- Finger grip that turns a hollow M6 × 1 screw to take up slack in a control cable, with the cable unloaded.
- Datum: lower shoulder of the screw's head, on its axis.
- Screw head: knurled, 8.48 mm diameter, from 0 to 10 mm up. A 6 mm ferrule enters it from above and must stay free.
- A fixed spring finger stands beside the knob, its flat 6.8 mm from the axis. A rounded bead of 1.6 mm radius on it reaches in to 5.6 mm, and must hold the setting at every step.
- With the screw right down, the bead lies 8 to 11 mm above the datum. The screw then rises by up to 8 mm.
- Steps of cable length: 0.15 mm or finer.
- Fixed surface 2.5 mm below the datum.
- Worn on the lower leg, dry, some dust. 400 a year.

One turn moves the cable 1 mm, so eight flutes give steps of 0.125 mm, inside the 0.15 mm asked. The flutes have the bead's own 1.6 mm radius and are 0.7 mm deep, so it seats fully. They serve as finger grips as well.

Length follows from the screw's travel. As the knob rises 8 mm, the bead sweeps from 11 mm above the datum down to the datum itself. The flutes therefore run from −1 to 11 mm, and no setting loses its click.

The outside is 12.6 mm, which leaves 0.5 mm to the finger's flat.

PA12 grips the knurl by a press fit and needs no screw or glue. The knob is powder-printed with its bore upright and then reamed to 8.4 mm, since 0.08 mm of interference is finer than a printed bore holds. A flare at the lower mouth starts it on the head.

CAD program (build123d, mm):

```python
"""Tensioner knob. z runs up the screw's axis; the datum, the lower shoulder of the screw's head, lies at z = 101."""

import math
from build123d import *

KNOB_Z = (100, 112)
KNOB_D = 12.6
KNOB_BORE = 8.4
FLUTES = 8
FLUTE_R = 1.6
FLUTE_DEPTH = 0.7
CUT = Mode.SUBTRACT


def rounded(corners):
    """The face inside corners (x, y) or (x, y, radius)."""
    points, arcs = [Vector(c[0], c[1]) for c in corners], []
    for k, corner in enumerate(corners):
        here, radius = points[k], corner[2] if len(corner) > 2 else 0
        a, b = (points[k - 1] - here).normalized(), (points[(k + 1) % len(points)] - here).normalized()
        half = math.radians(a.get_angle(b)) / 2
        reach = radius / math.tan(half)
        arcs.append((here + a * reach, here + (a + b).normalized() * (radius / math.sin(half) - radius), here + b * reach) if radius else (here,))
    edges = []
    for arc, following in zip(arcs, arcs[1:] + arcs[:1]):
        edges += [Edge.make_three_point_arc(*arc)] if len(arc) == 3 else []
        edges.append(Edge.make_line(arc[-1], following[0]))
    face = Face(Wire(edges))
    return face if face.normal_at().Z > 0 else -face


(low, top), bore = KNOB_Z, KNOB_BORE / 2
with BuildPart() as part:
    with BuildSketch(Plane.XZ):
        add(rounded([(bore, low + 0.8), (bore + 0.4, low), (KNOB_D / 2, low), (KNOB_D / 2, top - 0.6), (KNOB_D / 2 - 0.6, top), (bore, top)]))
    revolve(axis=Axis.Z)
    with BuildSketch(Plane.XY.offset(low)):
        with PolarLocations(KNOB_D / 2 - FLUTE_DEPTH + FLUTE_R, FLUTES):
            Circle(FLUTE_R)
    extrude(amount=top - low, mode=CUT)

result = part.part
```
